Job: centre a carton gripper on a robot's tool face, so that it comes back to the same place each time it is refitted.

Take the plane where the gripper's aluminium frame meets the tool face as datum. On the robot's side there is a recess of 31.5 mm H7, 6.2 mm deep. On the gripper's side the frame has a through bore of 27.5 mm, 28 mm long, with its edge broken by 0.25 mm. The part stays in the frame for good and slides in and out of the recess.

Four screws and a dowel, which are not yours, carry the working loads. Yours bears only the gripper's weight, about 25 N, while the screws are put in. Keep it light, since it counts against the payload. Dry hall, 4,000 a year.

Two diameters must run true to each other, and hardly any load passes through. That makes it a stepped ring, turned from 6061-T6 tube in two chuckings. The 20 mm bore saves weight and still leaves 3.4 mm of wall in the relief next to the shoulder.

The head is 31.46 mm across, 0.04 under the recess, so it slides in by hand; a 0.5 mm chamfer leads it. It stands 5 mm high in a recess of 6.2, so the frame's face touches the tool face first.

The shank is 27.54 mm across, 0.04 over its bore, and is pressed in until the head's shoulder lies on the frame. It reaches 8 mm into the frame, with a chamfer at its end. Next to the shoulder it is relieved by 0.4 mm on the radius for 1.5 mm, so no corner radius from the tool keeps the head off its seat.

CAD program (CadQuery, mm):

```python
"""Gripper pilot."""

import cadquery as cq

SLIP = 0.02
LEAD_IN = 0.5
TOOL_RECESS_R = 15.75


def gripper_pilot_section():
    shank, head = TOOL_RECESS_R - 2 + 0.02, TOOL_RECESS_R - SLIP
    return (
        cq.Workplane("XZ")
        .polyline([
            (10, -5),
            (head - LEAD_IN, -5),
            (head, -5 + LEAD_IN),
            (head, 0),
            (shank - 0.4, 0),
            (shank - 0.4, 1.5),
            (shank, 1.5),
            (shank, 8 - LEAD_IN),
            (shank - LEAD_IN, 8),
            (10, 8),
        ])
        .close()
    )


half_section = gripper_pilot_section()

result = half_section.revolve(360, (0, 0, 0), (0, 1, 0))
```
